- Hollow gear on a robot's base axis: it takes torque from a large wheel and drives two reducer gears.
- Datum: lower face of the lower bearing; heights upward.
- Bearings: 50 × 65 × 7 mm, at 0 to 7 and 47 to 54. The lower one is already in the reducer when this gear goes in, and must not be pressed through its balls.
- Driven gears: two, 42 teeth, module 1, on 56 mm centres, at 9 to 17.
- Wheel: separate, bore 56 mm, at 33 to 43; it brings up to 59 N m.
- A still tube, 41.9 mm across, passes through.
- Speed up to 840 rpm, in semi-fluid grease.
- 400 pieces a year.

With 56 mm centres and 42 teeth on the mates, this gear gets 2 × 56 − 42 = 70 teeth. I hob them in 16MnCr5, case harden, and grind the bearing and wheel seats.

At 59 N m each mesh carries 59/0.035/2 = 840 N. Over 8 mm that is about 840/(8 × 1 × 0.43) = 245 MPa at the root, which suits a hardened tooth. The teeth run from 8 to 18, 1 mm past the mates at each end. The necks beside them, 54 and 64 mm, lie below the 67.5 mm root, so the hob runs out freely.

The 64 mm neck is also the wheel's shoulder. The wheel seat is 0.07 mm oversize; I estimate that this press holds 210 N m, still to be tested. The lower journal is 49.99 mm and slides into its bearing. The 43 mm bore clears the tube by 0.55 mm.

The part in CadQuery (millimetres):

```python
"""Centre gear. The lower face of the lower bearing, the datum, lies at z = 192; z points up."""

import math
import cadquery as cq

DECK_TOP = 133
TUBE_D = 42
GEAR_ROOF = 239
BACKLASH = 0.06
EDGE = 0.3

BACK_1 = DECK_TOP + 66
SMALL_MODULE, SMALL_TEETH, SMALL_START, SMALL_END = 1, 70, BACK_1 + 1, BACK_1 + 11
LARGE_START, LARGE_END = GEAR_ROOF - 14, GEAR_ROOF - 4
WHEEL_SEAT = 56  # 0.07 tight, both ground: it holds 210 N m, the motor gives 59
LOWER_JOURNAL = 49.99  # 50 g6: it slides into the 6810 bearing that sits in reducer 1


def half_tooth(module, count, r, backlash):
    """Half the angle of an involute tooth at radius r, in radians."""
    involute = lambda a: math.tan(a) - a
    pressure = math.radians(20)
    base = module * count / 2 * math.cos(pressure)
    return (math.pi / 2 - backlash) / count + involute(pressure) - involute(math.acos(base / r))


def tooth_gaps(module, count, start, end, backlash=BACKLASH):
    """The gaps between involute teeth, 20 degrees; a tooth points to +X."""
    tip, root = module * (count / 2 + 1), module * (count / 2 - 1.25)
    middle = (root + tip) / 2

    def spot(k, r, side):
        a = k * 2 * math.pi / count + side * half_tooth(module, count, r, backlash)
        return r * math.cos(a), r * math.sin(a)

    gaps = (
        cq.Workplane("XY", origin=(0, 0, start))
        .circle(module * (count / 2 + 3))
        .moveTo(*spot(0, root, -1))
    )
    for k in range(count):
        if k:
            gaps = gaps.lineTo(*spot(k, root, -1))
        gaps = (
            gaps.threePointArc(spot(k, middle, -1), spot(k, tip, -1))
            .lineTo(*spot(k, tip, 1))
            .threePointArc(spot(k, middle, 1), spot(k, root, 1))
        )
    return gaps.close().extrude(end - start)


bottom, top = BACK_1 - 7, GEAR_ROOF + 6.5
journal = LOWER_JOURNAL / 2
collar = 54 / 2
tip = SMALL_MODULE * (SMALL_TEETH + 2) / 2
neck = 64 / 2
seat = (WHEEL_SEAT + 0.07) / 2
upper_journal = 50 / 2
bore = (TUBE_D + 1) / 2

# Half section (radius, z), with the ends and all outer corners chamfered
section = [
    (journal - EDGE, bottom), (journal, bottom + EDGE), (journal, BACK_1),
    (collar - EDGE, BACK_1), (collar, BACK_1 + EDGE), (collar, SMALL_START),
    (tip - EDGE, SMALL_START), (tip, SMALL_START + EDGE),
    (tip, SMALL_END - EDGE), (tip - EDGE, SMALL_END),
    (neck, SMALL_END), (neck, LARGE_START - EDGE), (neck - EDGE, LARGE_START),
    (seat, LARGE_START), (seat, LARGE_END - EDGE), (seat - EDGE, LARGE_END),
    (collar, LARGE_END), (collar, GEAR_ROOF - EDGE), (collar - EDGE, GEAR_ROOF),
    (upper_journal, GEAR_ROOF), (upper_journal, top - EDGE), (upper_journal - EDGE, top),
    (bore + EDGE, top), (bore, top - EDGE), (bore, bottom + EDGE), (bore + EDGE, bottom),
]

gear = (
    cq.Workplane("XZ")
    .polyline(section)
    .close()
    .revolve(360, (0, 0, 0), (0, 1, 0))
    .cut(tooth_gaps(SMALL_MODULE, SMALL_TEETH, SMALL_START, SMALL_END))
)

result = gear
```
